- Locks the open leg of a folding grill against folding. It works by itself when the leg swings out, and a finger frees it.
- Datum: the leg's pivot axis; y up the wall, z outward from it.
- Carrier: a hollow stile, 15.4 mm wide inside, whose front web has its inner face at z 10.2 and begins at y 7.5.
- The leg offers a step 2 mm long on a 0.8 mm flange, starting at y 12.2, z −4.7 and facing up and outward, 40° to the wall. The flange lies 0.7 mm from the stile's end face.
- Half the pawls work at left ends and half at right ends, where all this is mirrored.
- Load: 360 N into the step when a foot is knocked.
- As the leg opens it pushes the pawl aside by about 2 mm.
- A fingertip up to 20 mm wide comes from below the stile and may press with 30 N at most.
- 120,000 a year; outdoors, near a fire.

A strut is far stiffer than a hook, so the pawl pushes on the step end-on. It is 301 spring strip, 0.8 mm thick. A 24 mm foot is spot welded inside the front web, and from there the strip slopes down at 40°, square to the step, for about 23 mm. The foot's first 10 mm from the bend stay unwelded and flex too; welded up to the bend, the pawl would take more than twice the force to free.

The head is 12 mm wide and forked by two slots of 1.2 mm. The outer prong, 2.3 mm wide, stands on the leg's flange. Where the two 0.8 mm sheets cross, 360 / (0.8 x 0.8) = 560 MPa, which hard spring strip takes; the leg's softer step may dent. Because the fork has a prong on both sides, one piece serves left and right ends.

Between the prongs a 5 mm trigger turns off, leads out under the stile and ends in a pad 8 mm wide. A large fingertip can reach the pad, but not the tip of the strut inside the stile.

The bends have a 3.2 mm inside radius, four thicknesses. Blanking and a multi-slide make it. The force at the pad is to be tested.

CAD program (CadQuery, mm):

```python
"""Leg pawl. Locks the open leg: the leg's flange brushes it aside, and it springs onto the step as a strut. A finger on its trigger presses it off.

Drawn in the wall's frame: the leg's pivot axis is at y 124, z 8; x 0 is the pawl's middle, 6.3 mm from the stile's end face."""

from math import atan2, copysign, cos, degrees, radians, remainder, sin, tan
import cadquery as cq

LEAN, SPLAY = 32, 29  # walls and legs, from upright
T = 0.8
STILE_D = 19
PIVOT_Y = 124
EAR = 8
STEP_Y = 10
STEP_Z = 8.4
PAWL_T, PAWL_R, PAWL_W, PAWL_FOOT, PAWL_HEAD_W, PAWL_HEAD_L = 0.8, 3.2, 9.5, 24, 12, 12  # it locks the open leg
PAWL_ANGLE = 40
PAWL_GAP = 0.25
FORK_L, FORK_SLOT, TRIGGER_W, TRIGGER_AT = 8, 1.2, 5, 4  # the pawl's head is forked; its trigger turns off between the prongs
TRIGGER_RISE, TRIGGER_L, PAD_FALL, PAD_L, PAD_W = 40, 18, 25, 9, 8  # it leads out of the stile to a finger pad under the leg
SWING = LEAN + SPLAY
SWING_SIN, SWING_COS = sin(radians(SWING)), cos(radians(SWING))


def from_leg(y, z):
    """The wall's y and z of a point of the open leg."""
    return PIVOT_Y + y * SWING_COS + z * SWING_SIN, EAR - y * SWING_SIN + z * SWING_COS


def run(start, *stretches):
    """The corners of a line, from its start and the heading and length of each stretch."""
    corners = [start]
    for heading, length in stretches:
        x, y = corners[-1]
        corners.append((x + length * cos(radians(heading)), y + length * sin(radians(heading))))
    return corners


PAWL_Z = STILE_D - T - PAWL_T / 2
PAWL_TIP = run(from_leg(STEP_Y, STEP_Z), (PAWL_ANGLE - 90, PAWL_T / 2), (PAWL_ANGLE, PAWL_GAP))[-1]
PAWL_LINE = run(PAWL_TIP, (PAWL_ANGLE, (PAWL_Z - PAWL_TIP[1]) / sin(radians(PAWL_ANGLE))), (0, PAWL_FOOT))
TRIGGER_LINE = run(run(PAWL_TIP, (PAWL_ANGLE, FORK_L))[-1], (180 + PAWL_ANGLE, FORK_L - TRIGGER_AT), (180 - TRIGGER_RISE, TRIGGER_L), (180 + PAD_FALL, PAD_L))
PAD_LINE = [run(TRIGGER_LINE[1], (180 - TRIGGER_RISE, TRIGGER_L / 2))[-1], *TRIGGER_LINE[2:]]


def heading_of(start, end):
    """The heading from one point to another, in degrees."""
    return degrees(atan2(end[1] - start[1], end[0] - start[0]))


def section(line, t, radius):
    """Bent sheet seen edge-on, from the corners of its middle line."""
    middle = radius + t / 2
    stations = [(line[0], heading_of(line[0], line[1]))]
    for previous, corner, following in zip(line, line[1:], line[2:]):
        before, after = heading_of(previous, corner), heading_of(corner, following)
        turn = remainder(after - before, 360)
        half = radians(abs(turn) / 2)
        reach = middle * tan(half)
        inward = before + turn / 2 + copysign(90, turn)
        stations += [
            (run(corner, (before + 180, reach))[-1], before),
            (run(corner, (inward, middle * (1 / cos(half) - 1)))[-1], before + turn / 2),
            (run(corner, (after, reach))[-1], after),
        ]
    stations.append((line[-1], heading_of(line[-2], line[-1])))

    left = [run(point, (heading + 90, t / 2))[-1] for point, heading in stations]
    right = [run(point, (heading - 90, t / 2))[-1] for point, heading in reversed(stations)]
    sketch = cq.Workplane("YZ").moveTo(*left[0])
    for side in (left, right):
        if side is right:
            sketch = sketch.lineTo(*side[0])
        for i in range(1, len(side) - 1, 3):
            sketch = sketch.lineTo(*side[i]).threePointArc(side[i + 1], side[i + 2])
        sketch = sketch.lineTo(*side[-1])
    return sketch.close()


def strip(line, width, corner, t, radius):
    """A bent strip that is centred on the plane of its middle line; the corners of its tip are rounded."""
    tips = [cq.selectors.NearestToPointSelector((side * width / 2, *line[-1])) for side in (1, -1)]
    return section(line, t, radius).extrude(width / 2, both=True).edges(tips[0] + tips[1]).fillet(corner)


head = cq.Plane(
    origin=(0, *PAWL_TIP),
    xDir=(1, 0, 0),
    normal=(0, -sin(radians(PAWL_ANGLE)), cos(radians(PAWL_ANGLE))),
)
head_plate = (
    cq.Workplane(head)
    .center(0, PAWL_HEAD_L / 2)
    .box(PAWL_HEAD_W, PAWL_HEAD_L, PAWL_T)
    .edges(cq.selectors.ParallelDirSelector(head.zDir))
    .fillet(PAWL_T / 2)
)
fork = (
    cq.Workplane(head)
    .rect(TRIGGER_W + FORK_SLOT, 2 * FORK_L - FORK_SLOT)
    .extrude(PAWL_T, both=True)
)
slots = (
    cq.Workplane(head)
    .rarray(TRIGGER_W + FORK_SLOT, 1, 2, 1)
    .slot2D(2 * FORK_L, FORK_SLOT, 90)
    .extrude(PAWL_T, both=True)
)

pawl = strip(PAWL_LINE, PAWL_W, 2, PAWL_T, PAWL_R).union(head_plate).cut(fork).cut(slots)
for line, width in ((TRIGGER_LINE, TRIGGER_W), (PAD_LINE, PAD_W)):
    pawl = pawl.union(strip(line, width, 2, PAWL_T, PAWL_R))

result = pawl
```
